Each robot runs on two tracks of 46 links, so this is our most numerous part: 276,000 a year. One link must suit both sides.

Datum: the track's middle, on the line through the pins.

- Pitch 7.9 mm. Steel pins, 1.5 mm across and 40.5 long under a 2.6 mm head, enter from the outer side. A 5 mm knurl under the head, 1.62 mm in mean diameter, must hold in one link while the next turns on the shank.
- Wheels: drums of 23.22 mm radius, 21.6 wide, with the pins on a 25.25 mm radius.
- Sprocket teeth: 7 mm inboard of the middle, 2.2 mm thick, tips at 26.65 mm radius.
- Screw heads on the chassis begin 23.6 mm inboard.

The pull is 3.1 N at stall. The links skid sideways on indoor floors whenever the robot turns, and should do so easily.

I mould the link in ABS, which is hard enough to slide in turns. The quantity justifies side cores for the bores, and these meet inside the link, which keeps them short.

A tread bar runs across, with four tapered knuckles on each side that interleave with the next link's. The tight bore is 1.6 mm and the free one 1.75 mm. The free bore is set back by half its play, so the taut pitch stays 7.9 mm.

A 3.2 mm window cuts one knuckle down to a 3.6 mm barrel, on which the tooth pulls. Two horns straddle the drum and touch it after about 0.3 mm of side shift, before a tooth meets the window's cheek at 0.5 mm.

The bar ends 22 mm inboard, 1.6 mm clear of the screw heads, and 24 mm outboard. Turned end for end, the link serves the other track.

The part in FreeCAD (millimetres):

```python
"""Track link."""

import math
import FreeCAD as App
import Part
from FreeCAD import Vector

PITCH = 7.9
LINK_IN, LINK_OUT = -22, 24  # the inner lug is the shorter, and passes the side plate's screw heads however the track sags
LANES = (-20.5, -16, -10, -4, 0, 4.5, 10, 14.5, 20)  # the knuckles point to +y and -y in turn
KNUCKLE_R = 2
KNUCKLE_PLAY = 0.3
KNUCKLE_TAPER = 0.15
BAR_ROOT, BAR_LAND = 2.8, 2.1
BAR_TOP, BAR_UNDER, LUG_TIP = 3.4, -1.2, 1.2  # heights over the pins
BAR_FROM, BAR_TO = -15.5, 19.5
NOTCHES, NOTCH_W, NOTCH_DEEP = (-6.5, 2.5, 12.5), 3, 0.6
WINDOW_X, WINDOW_W, WINDOW_ROOF = -7, 3.2, 1.9
ROOF_Y = (BAR_ROOT - (BAR_ROOT - BAR_LAND) * WINDOW_ROOF / BAR_TOP) / 2  # where the window's roof meets the bar's flank
ROLLER_D = 3.6  # the barrel in the window, on which the teeth pull
HORN_X, HORN_TIP = 12.25, -6.5  # guide horns, which meet the drum before a tooth meets its window's cheek
HORN_ROOT, HORN_END = (2.4, 2.6), (1.4, 1.6)
PIN_D = 1.5
BORE_FREE, BORE_SEAT, BORE_LEAD_IN = PIN_D + 0.25, PIN_D + 0.1, 0.2
FREE_Y = (PITCH - BORE_FREE + PIN_D) / 2  # the free bore is set back by half its play, so that the taut track has the sprocket's pitch


def link_bores():
    """Place along the track, diameter, and the two ends of each core pin."""
    free_meet, seat_meet = (LANES[3] + LANES[4]) / 2, (LANES[4] + LANES[5]) / 2
    return [(FREE_Y, BORE_FREE, LINK_IN, free_meet), (FREE_Y, BORE_FREE, free_meet, LINK_OUT),
            (-PITCH / 2, BORE_SEAT, LINK_IN, seat_meet), (-PITCH / 2, BORE_SEAT, seat_meet, LINK_OUT)]


def link_mouths():
    """Place along the track, diameter, and start of the lead-in of each bore."""
    return [(y, d, lane - 4 * BORE_LEAD_IN) for y, d, lane in ((FREE_Y, BORE_FREE, LANES[-2]), (-PITCH / 2, BORE_SEAT, LANES[-1]))]


def outline(points):
    """Closed wire through the points."""
    return Part.makePolygon(points + points[:1])


half = PITCH / 2
along = Vector(1, 0, 0)

# tread bar, sloping down to a lug at each end
section = [(-BAR_ROOT / 2, 0), (0.1 - BAR_ROOT / 2, BAR_UNDER), (BAR_ROOT / 2 - 0.1, BAR_UNDER),
           (BAR_ROOT / 2, 0), (BAR_LAND / 2, BAR_TOP), (-BAR_LAND / 2, BAR_TOP)]
bar = Part.Face(outline([Vector(-LINK_OUT, y, z) for y, z in section])).extrude(along * (2 * LINK_OUT))
side = [(LINK_IN, BAR_UNDER), (LINK_OUT, BAR_UNDER), (LINK_OUT, LUG_TIP), (BAR_TO, BAR_TOP)]
for x in reversed(NOTCHES):
    side += [(x + NOTCH_W / 2, BAR_TOP), (x + NOTCH_W / 2 - NOTCH_DEEP, BAR_TOP - NOTCH_DEEP),
             (x - NOTCH_W / 2 + NOTCH_DEEP, BAR_TOP - NOTCH_DEEP), (x - NOTCH_W / 2, BAR_TOP)]
side += [(BAR_FROM, BAR_TOP), (LINK_IN, LUG_TIP)]
profile = Part.Face(outline([Vector(x, -BAR_ROOT, z) for x, z in side]))
link = bar.common(profile.extrude(Vector(0, 2 * BAR_ROOT, 0)))

# four tapered knuckles to each side
knuckles = []
tip = half + KNUCKLE_R + 0.5
under_y = half - math.sqrt(KNUCKLE_R ** 2 - BAR_UNDER ** 2)  # where the underside meets the round
for first, way in ((0, 1), (1, -1)):
    root_low = Vector(-LINK_OUT, 0, BAR_UNDER)
    round_low = Vector(-LINK_OUT, way * under_y, BAR_UNDER)
    round_tip = Vector(-LINK_OUT, way * (half + KNUCKLE_R), 0)
    round_top = Vector(-LINK_OUT, way * half, KNUCKLE_R)
    root_top = Vector(-LINK_OUT, 0, KNUCKLE_R)
    wire = Part.Wire([
        Part.LineSegment(root_low, round_low).toShape(),
        Part.Arc(round_low, round_tip, round_top).toShape(),
        Part.LineSegment(round_top, root_top).toShape(),
        Part.LineSegment(root_top, root_low).toShape(),
    ])
    rail = Part.Face(wire).extrude(along * (2 * LINK_OUT))
    for a, b in zip(LANES[first::2], LANES[first + 1::2]):
        middle = (a + b) / 2
        root_w = (b - a - KNUCKLE_PLAY) / 2 + half * KNUCKLE_TAPER
        tip_w = root_w - tip * KNUCKLE_TAPER
        plan = outline([
            Vector(middle - root_w, 0, -BAR_TOP),
            Vector(middle + root_w, 0, -BAR_TOP),
            Vector(middle + tip_w, way * tip, -BAR_TOP),
            Vector(middle - tip_w, way * tip, -BAR_TOP),
        ])
        knuckles.append(rail.common(Part.Face(plan).extrude(Vector(0, 0, 2 * BAR_TOP))))
link = link.multiFuse(knuckles).removeSplitter()

# guide horns
horns = []
for x in (-HORN_X, HORN_X):
    ends = []
    for (w, d), z in ((HORN_ROOT, BAR_UNDER), (HORN_END, HORN_TIP)):
        ends.append(outline([
            Vector(x - w / 2, -d / 2, z),
            Vector(x + w / 2, -d / 2, z),
            Vector(x + w / 2, d / 2, z),
            Vector(x - w / 2, d / 2, z),
        ]))
    horns.append(Part.makeLoft(ends, True))
link = link.multiFuse(horns).removeSplitter()

# window for the sprocket's tooth
start = WINDOW_X - WINDOW_W / 2
opening = [(-half, -half), (PITCH, -half), (PITCH, BAR_TOP), (BAR_LAND / 2, BAR_TOP), (ROOF_Y, WINDOW_ROOF), (-half, WINDOW_ROOF)]
window = Part.Face(outline([Vector(start, y, z) for y, z in opening])).extrude(along * WINDOW_W)
window = window.cut(Part.makeCylinder(ROLLER_D / 2, WINDOW_W, Vector(start, FREE_Y, 0), along))
link = link.cut(window)

# the pin's knurl bites into the outer knuckle of one link, and the next link turns on its shank
for y, d, start, end in link_bores():
    link = link.cut(Part.makeCylinder(d / 2, end - start, Vector(start, y, 0), along))

# lead-in where the pin enters each of the two links
for y, d, start in link_mouths():
    link = link.cut(Part.makeCone(d / 2, d / 2 + BORE_LEAD_IN, 4 * BORE_LEAD_IN, Vector(start, y, 0), along))

result = link.removeSplitter()
Part.show(result)
```
